A small motor drives an upright rotor shaft through a crown gear; you have the motor's gear. Four go in each drone, 400,000 a year.

Datum: the motor's front face, distances along its shaft, in mm. The shaft is 1.0 across, knurled, and ends at 4.5. A boss 3 across stands 0.5 off the motor's face. The crown gear is acetal and has 21 teeth of module 0.3 and 20° pressure angle. Its axis crosses the motor's at a right angle, at 6.8. Its tooth ring spans 3.1 to 3.75, with tooth tips 1.64 and tooth roots 2.32 from the motor's axis. Its hub begins at 5.2.

The reduction must be 1.75. The mesh has 0.15 of play, half of it yours. Torque is 1.1 mN m in hover and 4.9 mN m at a stall, at up to 28,400 rpm, with no lubrication after assembly.

21 / 1.75 gives 12 teeth. At that count a standard 20° tooth is undercut, so the profile is shifted outward by 0.15 module, which lessens it. The tip is then 4.29 mm across and the root 2.94, and both clear the crown gear's teeth by about 0.17 mm. Each tooth is 0.075 mm thin, its half of the play.

At a stall the teeth carry 4.9 / 1.8 = 2.7 N. Moulded nylon should take that briefly, to be tested, and it runs quietly and tolerates a dry mesh. Moulding also gives 400,000 finished gears with no cutting.

The mesh uses only 0.65 mm of the face. The gear is 3 mm long to grip the shaft, with a bore of 0.97 mm pressed over the knurl. About 1 mm of nylon remains between bore and tooth root. Pressed flush with the shaft's end, it fills 1.5 to 4.5 mm and stays 0.7 mm off the crown gear's hub. A small chamfer on the motor side leads the shaft in.

The model, in build123d:

```python
"""Pinion. z = 0 is its motor-side end, 1.5 from the motor's front face; z points away from the motor."""

from math import acos, cos, degrees, pi, radians, sin, tan
from build123d import *

MOTOR_SHAFT_D = 1
MODULE = 0.3
PINION_TEETH = 12
PRESSURE_ANGLE = 20
SHIFT = 0.15
BACKLASH = 0.15
PINION_L = 3  # pressed on until it is flush with the shaft's end
PRESS = 0.03  # the bore is this much under the shaft's diameter; the shaft is also knurled there


def polar(r, angle):
    return r * cos(radians(angle)), r * sin(radians(angle))


BASE_R = MODULE * PINION_TEETH / 2 * cos(radians(PRESSURE_ANGLE))


def tooth_angle(r):
    """Half the angle that a pinion tooth takes up at radius r, in radians."""
    involute = lambda a: tan(a) - a
    pressure = radians(PRESSURE_ANGLE)
    return (pi / 2 + 2 * SHIFT * tan(pressure)) / PINION_TEETH + involute(pressure) - involute(acos(min(BASE_R / r, 1)))


tip, root = MODULE * (PINION_TEETH / 2 + 1 + SHIFT), MODULE * (PINION_TEETH / 2 - 1.25 + SHIFT)
radii = [BASE_R + (tip - BASE_R) * k for k in (0, 0.2, 0.5, 1)]
pitch, thin = 360 / PINION_TEETH, degrees(BACKLASH / 2 / (MODULE * PINION_TEETH))
foot = degrees(tooth_angle(BASE_R)) - thin
with BuildPart() as pinion:
    with BuildSketch():
        with BuildLine():
            for k in range(PINION_TEETH):
                flanks = [[polar(r, k * pitch + way * (degrees(tooth_angle(r)) - thin)) for r in radii] for way in (-1, 1)]
                for way, flank in zip((-1, 1), flanks):
                    Line(polar(root, k * pitch + way * foot), flank[0])
                    Spline(*flank)
                Line(flanks[0][-1], flanks[1][-1])
                Line(polar(root, k * pitch + foot), polar(root, (k + 1) * pitch - foot))
        make_face()
        Circle((MOTOR_SHAFT_D - PRESS) / 2, mode=Mode.SUBTRACT)
    extrude(amount=PINION_L)
    chamfer(pinion.edges().filter_by(GeomType.CIRCLE).sort_by(Axis.Z)[0], 0.15)

result = pinion.part
```
